A suction fan's motor has to hang over a hole in a circuit board, and this part holds it there. Yearly need: 200.

Datum: the fan's axis at the board's top face; x rearward, z up. The board is 1.6 mm thick. It has four 2.2 mm holes on a 27.8 mm square about the axis, and two more at x = -16.3, y = ±11.5. It is open to screws from below.

The motor's mounting face lies at z = 17, shaft down, with four M2 threads on a 9 mm circle at 45 degrees to x. A 2.8 mm shaft clip stands proud of that face. The rotor is 18 mm across and reaches up to z = 14.4. A 30 mm impeller turns below it, its rim up to z = 5.3, and blows out all round. A 33 mm ring, 0.5 mm high, lies on the board. The phase wires leave toward -y in a 4.6 mm wide sleeve, just under the mounting face.

Motor and impeller weigh about 11 g and turn at up to 30,000 rpm, with 12 mN m peak torque. A battery stands at x = -18.3.

Air must escape on every side, so the bridge is a 2 mm plate on four 5 mm legs, one over each corner hole. The legs clear the impeller by 2.2 mm. It is printed in PETG with the plate on the bed, so the legs end at one height.

Stiffness matters at 500 turns a second. If the plate keeps the legs upright, they give 4 x 12 x 2,000 x 30.7/17³ = 600 N/mm. With about 13 g on top that is near 1,000 Hz, twice the fan's speed. The board's flex lowers this, so it must be tested. Arched gussets stiffen each corner and stay clear of rotor and impeller.

Thread-forming screws, 1.9 x 6 mm, come through the board into 1.6 mm pilots and grip 4.4 mm deep. Toes on the two front feet carry 2 mm pegs that locate the bridge. The plate has four 2.2 mm holes and a 4.6 mm opening for the clip. Two ribs guide the wire sleeve.

The part in build123d (millimetres):

```python
"""Fan bridge. Origin on the fan's axis, at the feet."""

import math
from build123d import *

LEFT, RIGHT = -1, 1
SIDES = (LEFT, RIGHT)
ON_BASE = (Align.CENTER, Align.CENTER, Align.MIN)
UNDER_BASE = (Align.CENTER, Align.CENTER, Align.MAX)
LEAD_IN = 0.3
M2_CLEAR = 2.2
FAN_X = -17.6
LEG_PITCH, LEG_D, BRIDGE_H, BRIDGE_T, BRIDGE_WAIST = 27.8, 5.0, 19.0, 2.0, 9.3
GUSSET_L, GUSSET_H, GUSSET_T, BRIDGE_EDGE = 7.0, 9.0, 3.6, 0.4
LEG_PILOT_D, LEG_PILOT_L, BRIDGE_HOLE_D = 1.6, 6.5, 4.6
PEG_D, PEG_L, PEG_REACH, TOE_W, TOE_TIP_H = 2.0, 1.4, 3.4, 2.4, 0.6
GUIDE_SIZE, GUIDE_AT = (1.2, 2.4, 2.0), (3.2, -7.6)
FAN_BOLT_CIRCLE = 9.0
PEGS = [(FAN_X - LEG_PITCH / 2 - PEG_REACH / math.sqrt(2), side * (LEG_PITCH / 2 - PEG_REACH / math.sqrt(2))) for side in SIDES]


def polar(radius, degrees):
    return radius * math.cos(math.radians(degrees)), radius * math.sin(math.radians(degrees))


corner_r, under = LEG_PITCH / math.sqrt(2), BRIDGE_H - BRIDGE_T
# Each side is scooped by an arc that touches both its legs
half, slack = LEG_PITCH / 2, BRIDGE_WAIST - LEG_D / 2
scoop = Vector(0, (2 * half ** 2 - slack ** 2) / (2 * (half - slack)))
touch = Vector(half, half) + (scoop - Vector(half, half)).normalized() * LEG_D / 2
with BuildPart() as bridge:
    with BuildSketch(Plane.XY.offset(under)):
        with BuildLine():
            for turn in range(0, 360, 90):
                ThreePointArc(*(Vector(p).rotate(Axis.Z, turn) for p in ((touch.Y, touch.X), polar(corner_r + LEG_D / 2, 45), touch)))
                ThreePointArc(*(Vector(p).rotate(Axis.Z, turn) for p in (touch, (0, BRIDGE_WAIST), (-touch.X, touch.Y))))
        make_face()
    extrude(amount=BRIDGE_T, dir=(0, 0, 1))
    chamfer(bridge.edges().group_by(Axis.Z)[-1], BRIDGE_EDGE)
    with GridLocations(LEG_PITCH, LEG_PITCH, 2, 2):
        Cylinder(LEG_D / 2, under, align=ON_BASE)
    # An arched gusset from each leg to its arm
    face_r = corner_r - math.sqrt((LEG_D / 2) ** 2 - (GUSSET_T / 2) ** 2) + 0.1
    for turn in range(45, 360, 90):
        with BuildSketch(Plane.XZ.rotated((0, 0, turn))):
            with BuildLine():
                Polyline((face_r - GUSSET_L, under), (corner_r, under), (corner_r, under - GUSSET_H), (face_r, under - GUSSET_H))
                RadiusArc((face_r, under - GUSSET_H), (face_r - GUSSET_L, under), -1.4 * GUSSET_H)
            make_face()
        extrude(amount=GUSSET_T / 2, both=True)
    # Each front foot has a toe, whose peg finds its hole in the board
    toe_l = PEG_REACH + TOE_W / 2
    for side, (x, y) in zip(SIDES, PEGS):
        with BuildSketch(Plane((-half, side * half, 0), x_dir=(-1, -side, 0), z_dir=(-side, 1, 0))):
            Polygon((0, 0), (toe_l, 0), (toe_l, TOE_TIP_H), (0, TOE_TIP_H + toe_l), align=None)
        extrude(amount=TOE_W / 2, both=True)
        with Locations((x - FAN_X, y)):
            Cylinder(PEG_D / 2, PEG_L, align=UNDER_BASE)
    chamfer(bridge.edges().group_by(Axis.Z)[0], LEAD_IN)
    # Two ribs guide the sleeve of the phase wires
    with Locations(*((side * GUIDE_AT[0], GUIDE_AT[1], under) for side in SIDES)):
        Box(*GUIDE_SIZE, align=UNDER_BASE)
    with GridLocations(LEG_PITCH, LEG_PITCH, 2, 2):
        Cylinder(LEG_PILOT_D / 2, LEG_PILOT_L, align=ON_BASE, mode=Mode.SUBTRACT)
        Cone(LEG_PILOT_D / 2 + LEAD_IN, LEG_PILOT_D / 2, LEAD_IN, align=ON_BASE, mode=Mode.SUBTRACT)
    with BuildSketch(Plane.XY.offset(under)):
        Circle(BRIDGE_HOLE_D / 2)
        with PolarLocations(FAN_BOLT_CIRCLE / 2, 4, 45):
            Circle(M2_CLEAR / 2)
    extrude(amount=BRIDGE_T, mode=Mode.SUBTRACT)

result = bridge.part
```
